Between a 2 mm stainless tank lid and the valve that fills the tank goes a mounting block, 30 a year. The valve weighs 0.65 kg, has a foot of 60 × 90 mm, 8 thick, and is held by two M6 × 16 screws on its long centre line, 35 to either side of the middle. Its tube leaves level, 35 mm above the foot's underside, then turns down through the lid with a bend of 50 mm radius. The bend must end above a grommet that stands 3 mm proud of the lid. The block is welded to the lid, which must not be pierced, over water at 60 °C.

The tube sets the block's height. Its bend needs 50 mm below the tube's centre and the grommet another 3, while the valve gives only 35, so at least 18 mm are missing. I make the block 20 thick, which leaves 2 mm of straight tube above the grommet.

At 70 × 100 it stands 5 mm out all round the valve's foot, so the weld at its base is clear of the valve. It is sawn from 100 × 20 flat bar in 316L, like for like with a stainless lid over clean water.

Two M6 holes, 70 apart, are tapped right through, which is easier than blind tapping; the lid closes them below. The screws reach 16 − 8 = 8 mm into the thread, more than one diameter.

The model, in OpenSCAD:

```openscad
// Fill valve pad.

$fn = 96;

VALVE_HOLES = [[0, -35], [0, 35]];
VALVE_HOLE_D = 6;
FILL_PAD = 20;
FILL_PAD_FACE = [70, 100];
eps = 0.01;

module slab(width, height, zs) {
    translate([-width / 2, -height / 2, zs[0]])
        cube([width, height, zs[1] - zs[0]]);
}

module bore(d, zs, points = [[0, 0]]) {
    for (point = points)
        translate([point[0], point[1], zs[0] - eps])
            cylinder(d = d, h = zs[1] - zs[0] + 2 * eps);
}

module fill_valve_pad() {
    difference() {
        slab(FILL_PAD_FACE[0], FILL_PAD_FACE[1], [-FILL_PAD, 0]);
        bore(VALVE_HOLE_D, [-FILL_PAD, 0], VALVE_HOLES);
    }
}

fill_valve_pad();
```
